- Cools the power devices of an upright circuit card and is the card's only foot on the case floor.
- Datum: h from the card's face, z from the case underside, x along the air stream.
- Floor: upper face z 1.9; M3 screws from below at x −38 and 28, h 10.
- Card: M3 screws through it at x −55 and 37, z 7.8.
- Devices: on a flat face at z 22, M3 screws at h 18; x −46, −27, 2 and 18. Their live legs enter the card in 1.6 mm holes at z 24.7, and need 2.5 mm to earthed metal there.
- A nut, 7.9 mm across, may stand on the floor at x ±42.5, h 22.4; its screw reaches z 8.
- Room: h up to 27, x −62 to 45.
- Heat: about 30 W at worst, in moving air at 40 °C; a thermostat trips at 100 °C.
- The card weighs about 0.3 kg: 30 N in a 10 g shock.
- 5,000 a year.

Foot, fins and device face can all run along x, with the air, so one extruded section in 6063-T6 does everything. It is sawn to 102 mm, then drilled and tapped from three sides.

Base, device wall and foot are 4 mm thick, eight turns of M3 thread. The wall is 26 mm high. The foot stops at h 16, 2.4 mm short of the floor nut. Two 1.2 mm fins stand between them, the lower one starting at z 9.6, above the nut's screw. The card screws come out in the gap between foot and fin, so longer screws do no harm.

The corner next to the live legs is cut back by 2.5 mm. That leaves 4.4 mm from the leg holes to the sink along the card's face, and 3.1 mm straight to the cut corner; a square corner would leave 1.9 mm.

The surface in the air is about 0.015 m². For 30 W at 60 K above the air it must shed 33 W/m²K, less what the foot passes to the floor. That needs measuring on the hottest card.

CAD program (OpenSCAD, mm):

```openscad
// Card heat sink. x is as in the brief; y here is the brief's z, up from the
// case underside, and z here is the brief's h, out from the card's face.

$fn = 96;

FLOOR = 1.9;  // chassis sheet
M3 = 3;
SINK_X = [-60, 42];
SINK_TOP = 22;
SINK_H = 26;
SINK_WALL = 4;
SINK_FOOT = 16;
SINK_FIN = 1.2;
FIN_Z = [15, 10.8];
SINK_SCREWS = [[-55, 7.8], [37, 7.8]];
FLOOR_SCREWS = [-38, 28];
FLOOR_SCREW_H = 10;
CARD_DEVICES = [-46, -27, 18];  // high switch, low switch, rectifier
SENSOR_X = 2;  // thermostat
DEVICE_HOLE = 18;
eps = 0.01;

SINK_SECTION = [
    [FLOOR, 0],
    [SINK_TOP - 2.5, 0],
    [SINK_TOP, 2.5],
    [SINK_TOP, SINK_H],
    [SINK_TOP - SINK_WALL, SINK_H],
    [SINK_TOP - SINK_WALL, SINK_WALL],
    for (z = FIN_Z) each [
        [z, SINK_WALL],
        [z, SINK_H],
        [z - SINK_FIN, SINK_H],
        [z - SINK_FIN, SINK_WALL]
    ],
    [FLOOR + SINK_WALL, SINK_WALL],
    [FLOOR + SINK_WALL, SINK_FOOT],
    [FLOOR, SINK_FOOT]
];

// Centred on the outer face, deep enough to pass through one wall
module screw_hole() {
    cylinder(d = M3, h = 2 * (SINK_WALL + eps), center = true);
}

difference() {
    translate([SINK_X[0], 0, 0])
        rotate([90, 0, 90])
            linear_extrude(SINK_X[1] - SINK_X[0])
                polygon(SINK_SECTION);

    for (p = SINK_SCREWS)
        translate([p[0], p[1], 0])
            screw_hole();

    for (x = concat(CARD_DEVICES, [SENSOR_X]))
        translate([x, SINK_TOP, DEVICE_HOLE])
            rotate([90, 0, 0])
                screw_hole();

    for (x = FLOOR_SCREWS)
        translate([x, FLOOR, FLOOR_SCREW_H])
            rotate([90, 0, 0])
                screw_hole();
}
```
